The driven roller of a conveyor turns on a shaft whose ends pass into the two side rails. Each rail needs a part inside its open end that carries the shaft and closes the tube.

- The rail is hollow section, 50 × 75 mm outside with 3 mm walls, so 44 × 69 mm inside with 3 mm corners.
- The shaft is Ø12. Its axis lies 25 mm from the rail's end and 51 mm above the inside floor, and on one side it passes right through.
- It runs in a 6001 bearing, 12 × 28 × 8 mm, which faces the roller and is fitted before the part goes into the rail.
- One M6 screw comes up through the rail's floor, 25 mm from the end.
- The belt drive loads the bearing with about 530 N at 110 rpm.
- The same part serves both rails; 720 a year.

Filling the tube answers both jobs, so this is a solid block of 43 × 68 × 50 mm, milled from 6061 bar. It has 1 mm of play in the rail each way, and its 3.5 mm corners clear the tube's. The M6 screw pulls it down onto the rail's floor, which fixes the shaft's height.

The axis stands 17 mm above the block's middle, halfway along its length. The block's outer face then lies flush with the rail's end, and turning the block round makes it fit the other rail.

The bearing's seat is bored 8 mm deep from one side, 0.01 mm under 28 for a light press fit, and 3 mm of metal remain above it. Behind it a 20 mm hole goes right through, so that only the outer ring touches the block and the shaft can pass.

At 530 N the seat sees 530 / (28 × 8) = 2.4 MPa, so aluminium is ample.

The model, in build123d:

```python
"""Bearing block."""

import math
from functools import cache
from build123d import *

SNUG = 0.01
RAIL_W = 50
RAIL_H = 75
RAIL_WALL = 3
RAIL_Z = 448
ROLLER_Z = 502
BLOCK_L = 50
PITCH = {3: 0.5, 4: 0.7, 5: 0.8, 6: 1, 8: 1.25, 12: 1.75, 16: 2}
TAP_DRILL = {3: 2.5, 4: 3.3, 5: 4.2, 6: 5, 8: 6.8, 12: 10.2, 16: 14}
UP = (0, 0, 1)


def square(x, y):
    return [(-x, -y), (x, -y), (x, y), (-x, y)]


def frame(origin=(0, 0, 0), x=None, z=UP):
    return Plane(origin, x_dir=x, z_dir=z).location


def outline(points, plane=Plane.XY):
    """A closed sketch through the points; a third number at a corner is its radius."""
    with BuildSketch(plane) as sketch:
        with BuildLine():
            Polyline([p[:2] for p in points], close=True)
        make_face()
        for x, y, radius in (p for p in points if len(p) > 2):
            fillet(sketch.vertices().sort_by_distance((x, y, 0))[0], radius)
    return sketch.sketch


def panel(length, width, corner=0.0, plane=Plane.XY):
    return outline([(x, y, corner) if corner else (x, y) for x, y in square(length / 2, width / 2)], plane)


def hole(at, along, d, depth, **more):
    """One line of a hole table. The depth is that of the full diameter; "flat" holes have no drill's point."""
    return dict(at=tuple(at), along=tuple(along), d=d, depth=depth, **more)


def tapped(at, along, m, length, pitch=None):
    """A thread of that length, drilled three pitches deeper."""
    fine = dict(pitch=pitch) if pitch else {}
    return hole(at, along, m - pitch if pitch else TAP_DRILL[m], length + 3 * (pitch or PITCH[m]), tap=m, tap_depth=length, **fine)


def drill(holes):
    """Cuts the holes of a table from the piece that is being built."""
    tools = []
    for h in holes:
        r, depth = h.get("ream", h["d"]) / 2, h["depth"]
        wall = [(r, 0)]
        if "tap" in h:
            wall = [(h["tap"] / 2, 0), (h["tap"] / 2, h["tap_depth"]), (r, h["tap_depth"])]
        if "countersink" in h:
            wall = [(h["countersink"] / 2, 0), (r, h["countersink"] / 2 - r)]
        point = 0 if h.get("flat") else r / math.tan(math.radians(59))
        tools.append(frame(h["at"], z=h["along"]) * drill_body(((0, 0), *wall, (r, depth), (0, depth + point))))
    for size in sorted({h["d"] for h in holes}):
        add([tool for tool, h in zip(tools, holes) if h["d"] == size], mode=Mode.SUBTRACT)


@cache
def drill_body(points):
    return Solid.revolve(Face(Wire.make_polygon([(r, 0, z) for r, z in points])), 360, Axis.Z)


BLOCK_W, BLOCK_H = RAIL_W - 2 * RAIL_WALL - 1, RAIL_H - 2 * RAIL_WALL - 1
BLOCK_Z = RAIL_Z + RAIL_WALL + BLOCK_H / 2  # it stands on the tube's floor
BLOCK_CORNER, BLOCK_SEAT_D, BLOCK_SEAT, BLOCK_BORE_Z = 3.5, 28 - SNUG, 8, ROLLER_Z - BLOCK_Z
BLOCK_HOLES = [hole((0, -BLOCK_W / 2, BLOCK_BORE_Z), (0, 1, 0), 20, BLOCK_W), tapped((0, 0, -BLOCK_H / 2), UP, 6, 16)]


@cache
def make_bearing_block():
    """Plugs a rail's outer end and carries the drive roller on a 6001. The origin is the block's middle: x runs along the rail, z up, and the roller lies toward -y"""
    with BuildPart() as piece:
        extrude(panel(BLOCK_W, BLOCK_H, BLOCK_CORNER, Plane.YZ), BLOCK_L / 2, both=True)
        drill([*BLOCK_HOLES, hole((0, -BLOCK_W / 2, BLOCK_BORE_Z), (0, 1, 0), BLOCK_SEAT_D, BLOCK_SEAT, flat=True)])
    return piece.part


result = make_bearing_block()
```
